Two spacers join the floor of a lift-out ink cassette to its top plate at the rear corners. The faces they meet are parallel and 168 mm apart. Each face has a 4.5 mm hole for an M4 screw on the spacer's axis, through 2 mm of sheet below and 5 mm of plate above.

A folded lip stands 10 mm from that axis, and a window in the plate begins 14 mm from it. The cassette weighs 4.6 kg. Set down hard on its feet, it presses each spacer with about 35 N, and in use the gear hangs from it with less. Ink and cleaning fluid may run down it. Make 40 a year.

The load is tiny, so the threads and the lip decide the diameter. Round 6061 rod of 12 mm leaves 4 mm of metal round an M4 thread and 4 mm of air to the lip, enough to wipe ink away.

The rod is sawn to 168 mm and isn't turned. The sawn ends are the seats, so the saw's stop fixes the height between floor and plate, and both spacers should be cut at one setting.

Each end is drilled 16 mm and tapped for 12 in a jig. A 12 mm screw then engages 10 mm through the floor and 7 mm through the plate, so one length serves both ends. The two ends are alike, and the piece can't go in upside down. It is anodised against the ink.

CAD program (build123d, mm):

```python
"""Cassette post."""

from typing import NamedTuple
from build123d import *

UP = (0, 0, 1)
DOWN = (0, 0, -1)
STANDING = (Align.CENTER, Align.CENTER, Align.MIN)
PITCH = {3: 0.5, 4: 0.7, 5: 0.8, 6: 1, 8: 1.25, 16: 1.5}  # M16 is a gland thread


class Holes(NamedTuple):
    """Like holes: their mouths, the drill's way, the diameter (a thread's major) and the full depth."""

    at: list
    along: tuple
    d: float
    depth: float
    thread: float = 0  # length tapped
    reamed: bool = False


def from_top(points, z, d, depth, **more):
    return Holes([(x, y, z) for x, y in points], DOWN, d, depth, **more)


def from_below(points, z, d, depth, **more):
    return Holes([(x, y, z) for x, y in points], UP, d, depth, **more)


DECK_Z, DECK_T = 185, 5
DECK_TOP = DECK_Z + DECK_T
SHEET = 2
RAIL_H = 10
LID_Z = DECK_TOP + RAIL_H
FRAME_Z = 30
FLOOR_Z = FRAME_Z + SHEET
POST_D = 12
POST_L = LID_Z - FLOOR_Z
POST_TAPS = [from_below([(0, 0)], 0, 4, 16, thread=12), from_top([(0, 0)], POST_L, 4, 16, thread=12)]


def drill(*groups):
    """Cuts groups of holes into the piece that is being built."""
    for holes in groups:
        core = holes.d - PITCH[holes.d] if holes.thread else holes.d
        with Locations(*[Plane(p, z_dir=holes.along) for p in holes.at]):
            if holes.depth > holes.thread:
                Cylinder(core / 2, holes.depth, align=STANDING, mode=Mode.SUBTRACT)
            if holes.thread:
                Cylinder(holes.d / 2, holes.thread, align=STANDING, mode=Mode.SUBTRACT)


def discs(d, plane=Plane.XY, at=((0, 0),)):
    with BuildSketch(plane) as sketch:
        with Locations(*at):
            Circle(d / 2)
    return sketch.sketch


with BuildPart() as post:
    extrude(discs(POST_D), POST_L)
    drill(*POST_TAPS)

result = post.part
```
